This is the middle board of a sauna ceiling, 300 a year, and several of the ceiling's fittings land on it.

Distances run from its front end, and across from the seam on its grooved side. The room is 1100 mm long, and the next seam is 98 mm across. Neighbours are 12 mm thick with tongues 3.6 mm thick that reach 6 mm past the seam. Ribs 20 mm thick cross above at 10, 449, 649 and 1088 mm.

On the centreline come a lamp for a 60 mm hole at 713 mm, and point lamps for 10 mm holes at 253 and 563 mm. All clip behind a 12 mm panel. A sensor's lead needs 10 mm at 168 mm along and 17 mm across. A vent slide below uncovers the area from 830 to 916 mm along and 26 to 94 mm across, and at least 30 cm² of it must be free for air.

Steam at 90 °C below, and the wood will swell across the grain.

Bathers look straight up at this board, and the air there is the hottest in the cabin. I use cedar, moulded 12 mm thick to suit the lamps' clips, and cut it to 1098 mm so that it clears the room's ends.

The body is 97 mm wide in a 98 mm pitch. Its tongue passes the seam by 6 mm and its groove is 7 mm deep, which leaves 1 mm for swelling. A fine V down the middle makes the wide board look like two narrow ones.

The vent opening is my main choice. At 80 x 46 mm with 8 mm corners it gives 36 cm². It starts at 26 mm across, where the slide begins to uncover, and stops at 72 mm, so 25 mm of wood remains beside the tongue. Using all of the slide's window would cut almost through that edge.

All holes are routed in one clamping, and they miss the ribs. Nails go through the tongue, out of sight.

The model, in CadQuery:

```python
"""Lamp board."""

import cadquery as cq

POST_D = 56
BOARD_T = 12
INSIDE = 550  # half the inside width
SPAN = 2 * INSIDE
MID_Y = POST_D + INSIDE
VEE = 1
SWELL, TONGUE, GROOVE = 1, (6, 3.6), (7, 4.4)
DECK_PITCH = 98
DECK_L = SPAN - 2
STAR_Y = [310, 620, 930]
STAR_D = 10
LAMP_Y = 770
LAMP_D = 60
SENSOR_AT = (58, 225)
SENSOR_LEAD = -26
VENT_AT = (25, 930)
VENT_HOLE = (46, 80)
VENT_R = 8


def make_deck_board():
    along = (False, False, True)
    tongue = cq.Workplane("XY").box(DECK_L, DECK_PITCH + TONGUE[0], TONGUE[1], centered=along)
    groove = cq.Workplane("XY").box(DECK_L, *GROOVE, centered=along)
    bead = (
        cq.Workplane("YZ")
        .pushPoints([(DECK_PITCH / 2, BOARD_T / 2), (DECK_PITCH / 2, -BOARD_T / 2)])
        .polygon(4, 2 * VEE)
        .extrude(DECK_L)
    )
    return (
        cq.Workplane("XY")
        .box(DECK_L, DECK_PITCH - SWELL, BOARD_T, centered=along)
        .edges("|X")
        .chamfer(VEE)
        .union(tongue)
        .cut(groove)
        .cut(bead)
    )


round_holes = [(0, LAMP_Y, LAMP_D), (SENSOR_AT[0] + SENSOR_LEAD, SENSOR_AT[1], STAR_D)] + [(0, y, STAR_D) for y in STAR_Y[:2]]

front = MID_Y - DECK_L / 2
board = make_deck_board()
for x, y, d in round_holes:
    board = board.cut(
        cq.Workplane("XY")
        .workplane(offset=BOARD_T / 2)
        .center(y - front, DECK_PITCH / 2 - x)
        .circle(d / 2)
        .extrude(-BOARD_T)
    )

vent = (
    cq.Workplane("XY")
    .box(VENT_HOLE[1], VENT_HOLE[0], BOARD_T)
    .edges("|Z")
    .fillet(VENT_R)
    .translate((VENT_AT[1] - front, DECK_PITCH / 2, 0))
)

result = board.cut(vent)
```
